The main plate of a two-jaw sack gripper, 150 a year. From its middle, x along the jaws' shafts:

- It hangs from two uprights at x ±215, with M8 threads at y 0 and ±85.
- Below: four bearing blocks at (±264, ±230), each with M8 threads 23 mm either side in y; two clamp cylinders with M16 studs at (±118, 0), pushing up with 240 N each.
- Above: a post with M8 threads at (30, ±40); switches held by M6 screws at (-271, ±178) and (271, ±230).
- Jaw levers pass up through its level at x ±55 to ±75. Their air cylinders lie between them, dip below its top face, and come in to y ±68.
- A driver must pass straight through at (±69, ±40).
- Jaw arms swing beyond x ±288.

The sack weighs 50 kg, lifted at 1.5 g. Weight counts against payload.

So many things bolt to one level that a single flat plate is the simplest way to hold them in line. It is 6061-T6, 20 mm thick and 560 x 530 mm, laser-cut, then drilled and tapped. That stays 8 mm inside each jaw arm.

Two notches, 162 mm wide, run in from the long sides to y ±62. They let levers and cylinders swing, with 6 mm to spare at levers and cylinder ends.

What is left in the middle is a bridge 124 mm wide. The clamp cylinders bend it with 240 N x 97 mm = 23 N m. The blocks hang outside the uprights, with their bearings 57.5 mm out, and bend it the same way: the sack and the clamps' push load them with 736 + 480 = 1216 N, half at each end, which adds 608 N x 57.5 mm = 35 N m. Across the two 20 mm driver holes these 58 N m make about 10.4 MPa, the jaws' own weight left out, so the thickness is there for stiffness and not for strength.

Four windows of 100 x 110 mm save 2.3 kg, in places that lie off the paths from blocks to uprights. Switches screw into tapped M6 holes; everything else has clearance holes.

The model, in OpenSCAD:

```openscad
// Frame plate.

$fn = 96;
eps = 0.01;

function ring(d, count, start = 0) =
    [for (k = [0 : count - 1]) d / 2 * [cos(start + 360 * k / count), sin(start + 360 * k / count)]];
function corners(u, v) = [for (i = [-1, 1], j = [-1, 1]) [i * u, j * v]];

CLEAR_M8 = 9;
CLEAR_M16 = 17.5;
TOOL_FLANGE = [200, 28, 100, 160];  // ISO 9409-1-160-6-M10: outside, thickness, centring bore, bolt circle
TOOL_BOLTS = ring(TOOL_FLANGE[3], 6, 30);
GRIP_PLATE = 20;
TOP_PLATE = [450, 220];
FRAME_PLATE = [560, 530];
FRAME_NOTCH = [162, 62];  // for the cylinders: width, where it ends
FRAME_WINDOWS = corners(158, 180);
FRAME_WINDOW = [100, 110];
END_PLATE_X = TOP_PLATE[0] / 2 - GRIP_PLATE / 2;
END_SCREWS = [for (s = [-1, 1], y = [-85, 0, 85]) [s * END_PLATE_X, y]];
SHAFT_Y = 230;
BLOCK = [32, 70, 88];
BLOCK_X = FRAME_PLATE[0] / 2 - BLOCK[0] / 2;
BLOCK_SCREWS = [for (p = corners(BLOCK_X, SHAFT_Y), s = [-1, 1]) p + [0, s * 23]];
JAW_ARM = [30, 288];  // thickness, inner face
ROD_POST = [40, 100, 66];
CLAMP_X = 118;
// they feel the tails of the jaw arms: open at one end of the frame, shut at the other
JAW_SWITCH = [28, 22, 44];
JAW_SWITCH_GAP = 3;
SWITCH_X = JAW_ARM[1] - JAW_SWITCH_GAP - JAW_SWITCH[0] / 2;
SWITCH_SPOTS = [for (p = [[-SWITCH_X, SHAFT_Y - 52], [SWITCH_X, SHAFT_Y]], s = [-1, 1]) [p[0], s * p[1]]];
SWITCH_THREAD = 6;
ROD_PIN = [16, 20];
POST_SCREWS = [for (s = [-1, 1]) [(ROD_PIN[1] + ROD_POST[0]) / 2, s * (ROD_POST[1] / 2 - 10)]];
GRIPPER_BOLTS = [for (k = [0, 3, 2, 5]) TOOL_BOLTS[k]];
ACCESS_HOLE = 20;

module rounded_rectangle(size, r) {
    offset(r = r) square([size[0] - 2 * r, size[1] - 2 * r], center = true);
}

module holes(spots, d) {
    for (p = spots)
        translate([p[0], p[1], -eps]) cylinder(d = d, h = GRIP_PLATE + 2 * eps);
}

module frame_plate_flat() {
    difference() {
        rounded_rectangle(FRAME_PLATE, 4);
        for (s = [-1, 1])
            translate([0, s * (FRAME_NOTCH[1] + FRAME_PLATE[1] / 2)])
                rounded_rectangle([FRAME_NOTCH[0], FRAME_PLATE[1]], 12);
        for (p = FRAME_WINDOWS)
            translate(p) rounded_rectangle(FRAME_WINDOW, 15);
    }
}

difference() {
    linear_extrude(GRIP_PLATE) frame_plate_flat();
    holes(concat(END_SCREWS, BLOCK_SCREWS, POST_SCREWS), CLEAR_M8);
    holes([for (s = [-1, 1]) [s * CLAMP_X, 0]], CLEAR_M16);
    holes(SWITCH_SPOTS, SWITCH_THREAD);
    holes(GRIPPER_BOLTS, ACCESS_HOLE);
}
```
